- Second link of a cleanroom SCARA: carries three drives and the vertical shaft. Datum: elbow axis at the underside; x to the shaft, z up.
- Elbow reducer from below: Ø90, flange at z 11.5, twelve M3 on Ø84. Motor adapter on top: face z 17.5, spigot Ø56.
- Shaft at x 275. Lower nut housing: face z −0.5, spigot Ø80, M5 at (269, ±49), (198, ±35). Upper carrier: z 50, three M5 at radius 44.5, at 0° and ±105°.
- Motor plates, M5 at ±22, ±38.5 from their centres: (107.5, z 50) and (186.7, z 21). The first one's belt runs at z 30.5 to 45.5, the second one's at z −1.5 to 18.5.
- Panel bracket: z 50, M5 at (38, ±41).
- Cover: z 70, M4 at (219, ±54), (−13.2, ±49.3).
- M8 stop screw below at x 58, 970 N sideways.
- Inner link's top: z −10.5. With the links in line, its zero mark lies at x −61.5.
- Loads: 900 N up or down at the shaft, 56 N m at the elbow. If the loaded shaft falls its full stroke, 22 J, its buffer meets the upper carrier with 11 kN.
- 1,000 a year.

A deep tray is stiff and leaves room for the drives. At 70 mm high with 5 mm walls, the two sides alone have 2 × 5 × 70² / 6 = 8,200 mm³. The shaft's 900 N at 275 mm, 250 N m, then bends them with about 30 MPa.

On its buffer alone, a full fall of the loaded shaft is too much for the elbow. Its 11 kN make 3,000 N m, which pulls the worst of the twelve M3 screws with 3,000 × 4 / (3 × 12 × 0.042) = 7,900 N, and even class 12.9 breaks at about 6,100 N. So I ask the shaft's designer for a crush sleeve behind that buffer. It must stand the drive's 900 N, and the two together take the fall over 12 mm with at most 3 kN. The mean force is then about 2 kN, which leaves room for the peak. I also ask for a shaft 5 mm longer at the top, or the bellows there shuts before the 12 mm are used. The 3 kN leave 2,200 N on the screw and 100 MPa in the sides, so the arm keeps its shape.

I cast it in A356 in a gravity die and have it hardened to T6, which yields at about 180 MPa. As cast it yields at about 90, less than the 100 of a fall. The rim is 9 mm wide and turns inward over thinner walls, and the upper bosses hang under their seats, so a sand core forms the inside. Most bosses run out into the wall, which carries their load.

Round the elbow, a Ø100 hub with six 4 mm ribs spreads the torque. A 6 mm web lies between reducer and adapter, so the M3 screws clamp all three together.

The reducer's bore and the Ø80 shaft bore are both cut from below, which keeps the axes parallel. Fins 4 mm high cool the floor under the first motor plate and still clear the inner link by 6.5 mm.

CAD program (CadQuery, mm):

```python
"""Outer arm."""

import math
import cadquery as cq


def polar(radius, *angles):
    return [(radius * math.cos(math.radians(a)), radius * math.sin(math.radians(a))) for a in angles]


def circle_of(diameter, count, first=0):
    return polar(diameter / 2, *(first + 360 * k / count for k in range(count)))


def both_sides(*points):
    return [(x, side * y) for x, y in points for side in (1, -1)]


def shifted(points, dx):
    return [(x + dx, y) for x, y in points]


def belt_centres(teeth, pinion):
    """Distance between a nut pulley and its drive pulley."""
    free = BELT_PITCH * (teeth - (NUT_TEETH + pinion) / 2)
    return round((free + math.sqrt(free**2 - 2 * (BELT_PITCH * (NUT_TEETH - pinion) / math.pi) ** 2)) / 4, 1)


class Holes:
    def __init__(self, kind, size, at, z, depth, way=-1):
        self.kind, self.size, self.at = kind, size, at
        self.z, self.depth, self.way = z, depth, way


PITCH = {3: 0.5, 4: 0.7, 5: 0.8, 6: 1, 8: 1.25}
CLEAR = {3: 3.4, 4: 4.5, 5: 5.5, 6: 6.6, 8: 9}
RUN_OUT = 2.5  # pitches of core hole under a blind thread
LEAD_IN = 0.5  # chamfer on seats and spigots
STOCK = 2  # machining stock on castings
DRAFT = 2
WALL, RIB, CAST_FILLET = 5, 4, 3  # cast walls, ribs and inside corners
OUTER_LENGTH = 275
INNER_Z = 184.5
OUTER_Z = 244
REDUCER_OUTSIDE, REDUCER_CIRCLE, REDUCER_HEIGHT = 90, 84, 29
REDUCER_SCREWS = 12
J3_BELT, J4_BELT, NUT_TEETH = (105, 36), (65, 18), 40  # belt teeth, then the drive pulley's teeth
BELT_PITCH = 5
J3_X, J4_X = OUTER_LENGTH - belt_centres(*J3_BELT), OUTER_LENGTH - belt_centres(*J4_BELT)
INNER_HEIGHT = 49
J2_PILOT_DEPTH = 7
J2_SEAT = INNER_HEIGHT - J2_PILOT_DEPTH
ZERO_NOTCH, ZERO_MARK = (2, 5), (8, 1.5)  # the 2 is the zero mark's width, the 5 has no use here; then the mark's length and depth. With the links in line, a 2 mm blade enters this mark and the inner link's
J2_STOP_R = 58
OUTER_REAR_R, OUTER_NOSE_R, OUTER_NOSE_FLAT, OUTER_HEIGHT = 61.5, 65, 63.5, 70
RIM_INSET = OUTER_HEIGHT * math.tan(math.radians(DRAFT))
RIM_WIDTH, RIM_DEPTH = 9, 6
J2_FLANGE_Z = INNER_Z + J2_SEAT + REDUCER_HEIGHT - OUTER_Z
J2_WEB, J2_HUB_D, J2_HUB_RIBS, ADAPTER_SPIGOT = 6, 100, range(45, 360, 54), 56
J2_DECK = J2_FLANGE_Z + J2_WEB
DECK, J4_DECK, DECK_CORNER, BOSS_D, PLATE_BOSS_D, BOSS_DEPTH = 50, 21, 8.5, 14, 12, 16  # seats of the drives
NOSE_BORE, NOSE_PAD, BELT_WAY = 80, -0.5, (22, 34)
FIN_FROM, FIN_PITCH, FIN_COUNT, FIN_T, FIN_HEIGHT, FIN_LENGTH = 138, 6, 8, 3.4, 4, 90
PLATE_SLOTS = both_sides((-22, 38.5), (22, 38.5))  # their screws stand clear of the J3 belt
COVER_SCREWS = both_sides((219, 54), *polar(51, 105))
HOUSING_SCREWS = both_sides((-6, 49), (-77, 35))
J2_FLANGE_HOLES = Holes("plain", CLEAR[3], circle_of(REDUCER_CIRCLE, REDUCER_SCREWS), J2_DECK, J2_WEB)
J3_PLATE_TAPS = Holes("blind", 5, shifted(PLATE_SLOTS, J3_X), DECK, 11.5)
J4_PLATE_TAPS = Holes("blind", 5, shifted(PLATE_SLOTS, J4_X), J4_DECK, 11.5)
BRACKET_TAPS = Holes("blind", 5, both_sides((38, 41)), DECK, 11.5)
CARRIER_AT = polar(44.5, 0, 105, -105)
CARRIER_TAPS = Holes("blind", 5, shifted(CARRIER_AT, OUTER_LENGTH), DECK, 11.5)
COVER_TAPS = Holes("blind", 4, COVER_SCREWS, OUTER_HEIGHT, 9.5)
HOUSING_TAPS = Holes("blind", 5, shifted(HOUSING_SCREWS, OUTER_LENGTH), NOSE_PAD, 11.5, 1)
J2_BUFFER_TAP = Holes("tapped", 8, [(J2_STOP_R, 0)], 1, J2_DECK + STOCK - 1, 1)
J2_BUFFER_SEAT = Holes("plain", 18, J2_BUFFER_TAP.at, -1, 2, 1)
ADAPTER_D = 90
HOUSING_TAIL = 85.5
CARRIER_D = 100
PLATE_LENGTH = 66
PLATE_EDGE = 7.5
BRACKET_FOOT = (31, 46.5, 96)


def post(d, z0, z1, x=0):
    return cq.Workplane("XY", origin=(x, 0, z0)).circle(d / 2).extrude(z1 - z0)


def block(x0, x1, y0, y1, z0, z1):
    return cq.Workplane("XY", origin=(x0, y0, z0)).box(x1 - x0, y1 - y0, z1 - z0, centered=False)


def turn(points, at=((0, 0),)):
    """A revolved feature about z, from (radius, z) points, at each of the places."""
    solid = cq.Workplane("XZ").polyline(points).close().revolve(360, (0, 0), (0, 1)).val()
    return cq.Workplane("XY").pushPoints(at).eachpoint(lambda place: solid.moved(place), True)


def seat(d, mouth, floor, x=0):
    """A bored seat with a lead-in at its mouth."""
    way = math.copysign(1, floor - mouth)
    return turn([(0, mouth), (d / 2 + LEAD_IN, mouth), (d / 2, mouth + way * LEAD_IN), (d / 2, floor), (0, floor)], [(x, 0)])


def drill(body, *groups):
    for h in groups:
        steps = [(0, 0), (h.size / 2, 0), (h.size / 2, h.depth)]
        if h.kind == "blind":
            core, end = (h.size - PITCH[h.size]) / 2, h.depth + RUN_OUT * PITCH[h.size]
            steps += [(core, h.depth), (core, end), (0, end + core * math.tan(math.radians(20)))]
        else:
            steps += [(0, h.depth)]
        body = body.cut(turn([(r, h.z + h.way * d) for r, d in steps], h.at))
    return body


def link_plan(r0, r1, length, flat=None, x=0, z=0):
    """Two circles and their tangents; flat cuts the far one square."""
    touch = 90 - math.degrees(math.asin((r0 - r1) / length))
    top, bottom = polar(r0, touch, -touch)
    far_top, far_bottom = shifted(polar(r1, touch, -touch), length)
    plan = cq.Workplane("XY", origin=(x, 0, z)).moveTo(*top).threePointArc((-r0, 0), bottom).lineTo(*far_bottom)
    if flat:
        corner = math.degrees(math.acos(flat / r1))
        middle = (touch + corner) / 2
        a, b, c, d = shifted(polar(r1, -middle, -corner, corner, middle), length)
        plan = plan.threePointArc(a, b).lineTo(*c).threePointArc(d, far_top)
    else:
        plan = plan.threePointArc((length + r1, 0), far_top)
    return plan.close()


def rounded(x0, x1, width, corner, z=0):
    plan = cq.Sketch().rect(x1 - x0, width).vertices().fillet(corner)
    return cq.Workplane("XY", origin=((x0 + x1) / 2, 0, z)).placeSketch(plan)


def slot(start, end, width, z=0):
    dx, dy = end[0] - start[0], end[1] - start[1]
    middle = (start[0] + dx / 2, start[1] + dy / 2, z)
    return cq.Workplane("XY", origin=middle).slot2D(math.hypot(dx, dy) + width, width, math.degrees(math.atan2(dy, dx)))


def mark_ends(x):
    return [(x + side * ZERO_MARK[0] / 2, 0) for side in (-1, 1)]


def outer_plan(inset, z):
    return link_plan(OUTER_REAR_R - inset, OUTER_NOSE_R - inset, OUTER_LENGTH, OUTER_NOSE_FLAT - inset, z=z)


def toward_wall(x, y, reach=30):
    """The point that lies further out from (x, y), square to the outer arm's wall."""
    away = x - min(max(x, 0), OUTER_LENGTH)
    scale = reach / math.hypot(away, y)
    return x + away * scale, y + y * scale


def hang(body, z):
    """Turn a feature drawn upward from z = 0 so that it hangs down from z."""
    return body.rotate((0, 0, 0), (1, 0, 0), 180).translate((0, 0, z))


def outer_arm_skin():
    """The outside as cast, with its stock. The die parts at the underside."""
    skin = outer_plan(0, 0).extrude(OUTER_HEIGHT + STOCK, taper=DRAFT)
    for k in range(FIN_COUNT):  # cooling fins under the J3 drive
        x = FIN_FROM - k * FIN_PITCH
        fin = rounded(x - FIN_T / 2, x + FIN_T / 2, FIN_LENGTH, 1).extrude(FIN_HEIGHT + 1, taper=2 * DRAFT)
        skin = skin.union(hang(fin, 1))
    pad = link_plan(45, 57, HOUSING_TAIL - 6, x=OUTER_LENGTH - HOUSING_TAIL + 3).extrude(1 + STOCK - NOSE_PAD, taper=10)
    skin = skin.union(hang(pad, 1))  # pad for the nut housing
    return skin.cut(cq.Workplane("XY").circle(REDUCER_OUTSIDE / 2 - STOCK).extrude(J2_FLANGE_Z - STOCK, taper=DRAFT))


def outer_arm_room(prints=14):
    """The sand core: the hollow between the bosses, and the openings that it stands in."""
    room = outer_plan(WALL, WALL).extrude(OUTER_HEIGHT - RIM_DEPTH - WALL, taper=DRAFT)
    room = room.faces("<Z").edges().fillet(CAST_FILLET)
    room = room.union(outer_plan(RIM_INSET + RIM_WIDTH, OUTER_HEIGHT + STOCK).extrude(-(RIM_DEPTH + STOCK + 1)))
    room = room.cut(post(J2_HUB_D, 0, J2_DECK + STOCK))
    for end in polar(2 * OUTER_REAR_R, *J2_HUB_RIBS):
        room = room.cut(slot((0, 0), end, RIB).extrude(J2_DECK + STOCK))
    room = room.cut(slot((0, 0), (J2_STOP_R + 1, 0), BOSS_D + 2).extrude(J2_DECK + STOCK))
    for places, d in ((J3_PLATE_TAPS.at, PLATE_BOSS_D), (BRACKET_TAPS.at + CARRIER_TAPS.at, BOSS_D)):
        for x, y in places:
            room = room.cut(slot((x, y), toward_wall(x, y), d, DECK + STOCK).extrude(-(BOSS_DEPTH + STOCK)))
    for (x, y), twin in zip(J4_PLATE_TAPS.at[2:], HOUSING_TAPS.at[2:]):  # these two holes share a boss, tied to the wall by a rib
        room = room.cut(slot((x, y), twin, PLATE_BOSS_D).extrude(J4_DECK + STOCK))
        room = room.cut(slot((x, y), toward_wall(x, y), RIB).extrude(J4_DECK - 1))
    for holes, top in ((J4_PLATE_TAPS, J4_DECK + STOCK), (HOUSING_TAPS, J4_DECK - 1)):
        for x, y in holes.at[:2]:
            room = room.cut(slot((x, y), toward_wall(x, y), PLATE_BOSS_D).extrude(top))
    for x, y in COVER_SCREWS:
        room = room.cut(slot((x, y), toward_wall(x, y), 11, OUTER_HEIGHT + STOCK).extrude(-BOSS_DEPTH))
    room = room.union(outer_plan(RIM_INSET + RIM_WIDTH, OUTER_HEIGHT + STOCK).extrude(prints))
    room = room.union(post(ADAPTER_SPIGOT - 2 * STOCK, J2_FLANGE_Z - STOCK, J2_DECK + STOCK + 1))
    # the opening in the floor round the lower nut, with a tail for the second motor's belt
    opening = post(NOSE_BORE - 2 * STOCK, -prints, WALL + 1, OUTER_LENGTH)
    tail = link_plan(*BELT_WAY, HOUSING_TAIL, x=OUTER_LENGTH - HOUSING_TAIL, z=-prints).extrude(prints + WALL + 1)
    return room.union(opening.union(tail))


def deck_cuts():
    """The milled seats of the bracket and both motor plates: from, to, half width, height."""
    return [(BRACKET_FOOT[0] - 13, J3_X + PLATE_LENGTH / 2 + 6, BRACKET_FOOT[2] / 2 + 1, DECK), (J4_X - PLATE_LENGTH / 2 - 6, J4_X + PLATE_LENGTH / 2 + 6, PLATE_SLOTS[0][1] + PLATE_EDGE + 1, J4_DECK)]


arm = outer_arm_skin().cut(outer_arm_room())
arm = arm.cut(block(-100, 400, -100, 100, OUTER_HEIGHT, 100))  # rim
arm = arm.cut(block(FIN_FROM + FIN_PITCH / 2, 400, -100, 100, -10, NOSE_PAD))
arm = arm.cut(seat(REDUCER_OUTSIDE, 0, J2_FLANGE_Z))
arm = arm.cut(post(ADAPTER_D + 0.6, J2_DECK, J2_DECK + STOCK + 1))
arm = arm.cut(seat(ADAPTER_SPIGOT, J2_DECK, J2_FLANGE_Z))
arm = arm.cut(seat(NOSE_BORE, NOSE_PAD, DECK + STOCK + 1, OUTER_LENGTH))
for x0, x1, half, z in deck_cuts():
    arm = arm.cut(rounded(x0, x1, 2 * half, DECK_CORNER, z).extrude(STOCK + 1))
arm = arm.cut(post(CARRIER_D + 2, DECK, DECK + STOCK + 1, OUTER_LENGTH))
arm = arm.cut(slot(*mark_ends(-OUTER_REAR_R), ZERO_NOTCH[0]).extrude(ZERO_MARK[1]))
arm = drill(arm, J2_FLANGE_HOLES, J3_PLATE_TAPS, J4_PLATE_TAPS, BRACKET_TAPS, CARRIER_TAPS, COVER_TAPS, HOUSING_TAPS, J2_BUFFER_SEAT, J2_BUFFER_TAP)

result = arm
```
